We need the large wheel of a gearbox's middle stage, 500 a year. It takes the drive from a small pinion and passes it to the shaft it sits on.

Datum: the shoulder on that shaft, z away from it. The shaft's seat is ground to 9.025 mm and runs 12.5 mm from the shoulder. The driving pinion has 17 teeth, module 0.5, 20 degrees, on an axis 31.75 mm away, from z = −0.5 to 7.

Space is tight. A gear ends 1 mm below the shoulder, another wheel starts at z = 7, and both overlap this one. A shaft end with its retaining clip, 10.75 mm in radius, stands 39.6 mm from the axis.

Torque peaks at 6.2 N m for five seconds, in both directions, at up to 907 rpm in grease. Keep the mass low, since the robot carries two.

At module 0.5 the 31.75 mm centre distance gives 110 teeth. The tips reach a radius of 28 mm, 0.85 mm short of the neighbouring clip.

I make it 6 mm wide, which leaves 1 mm to the wheel above and keeps the pinion's teeth longer than its own. The tooth force is 6.2/0.0275 = 225 N. The pinion is hard, so the wheel is case-hardened 16MnCr5 too.

The joint needs neither a key nor a longer hub. The plain 9 mm bore is ground after hardening and pressed on the 9.025 mm seat with retaining compound. The joint sees 1,400 N over some 153 mm², about 9 MPa in shear. A 0.3 mm chamfer at each end leads it on.

Six 14 mm holes on a 35 mm circle take out weight. They leave a 2.4 mm rim under the teeth and 6 mm of metal round the bore. Both faces are flat, so the blank is simply turned, drilled and hobbed.

The part in build123d (millimetres):

```python
"""Slow wheel."""

import math
from build123d import *

SIDES = (1, -1)  # left, right


def polar(radius, degrees, about=(0, 0)):
    return about[0] + radius * math.cos(math.radians(degrees)), about[1] + radius * math.sin(math.radians(degrees))


def ring_of(radius, count, start=0):
    return [polar(radius, start + 360 * k / count) for k in range(count)]


SLOW_WHEEL_TEETH = 110
FINE = 0.5
BACKLASH = 0.04
SLOW_WHEEL_W, SLOW_WHEEL_BORE, SLOW_WHEEL_HOLES, SLOW_WHEEL_HOLE_D = 6, 9, ring_of(17.5, 6), 14


def gear_outline(module, teeth):
    """Involute teeth of 20 degrees, one of them on +X."""
    pitch = module * teeth / 2
    base, tip, root = pitch * math.cos(math.radians(20)), pitch + module, pitch - 1.25 * module
    involute = lambda r: math.tan(math.acos(base / r)) - math.acos(base / r)
    half = lambda r: math.degrees((math.pi * module / 2 - BACKLASH) / (2 * pitch) + involute(pitch) - involute(max(r, base)))
    foot = max(base, root)
    edges = []
    for k in range(teeth):
        at = lambda r, side, k=k: polar(r, 360 * k / teeth + side * half(r))
        for side in SIDES:
            edges.append(Edge.make_three_point_arc(at(foot, side), at(pitch, side), at(tip, side)))
            if foot > root:
                edges.append(Edge.make_line(at(root, side), at(foot, side)))
        edges += [Edge.make_line(at(tip, -1), at(tip, 1)), Edge.make_line(at(root, 1), at(root, -1, k + 1))]
    with BuildSketch() as outline:
        make_face(edges)
    return outline.sketch


def bore_mouths(gear, bore):
    return gear.edges().filter_by(GeomType.CIRCLE).filter_by(lambda e: e.is_closed and math.isclose(e.radius, bore / 2))


teeth = SLOW_WHEEL_TEETH
width = SLOW_WHEEL_W
bore = SLOW_WHEEL_BORE
holes = SLOW_WHEEL_HOLES
hole_d = SLOW_WHEEL_HOLE_D

with BuildPart() as gear:
    extrude(gear_outline(FINE, teeth), amount=width, dir=(0, 0, 1))
    Hole(bore / 2)
    chamfer(bore_mouths(gear, bore), 0.3)
    with Locations(*holes):
        Hole(hole_d / 2)

result = gear.part
```
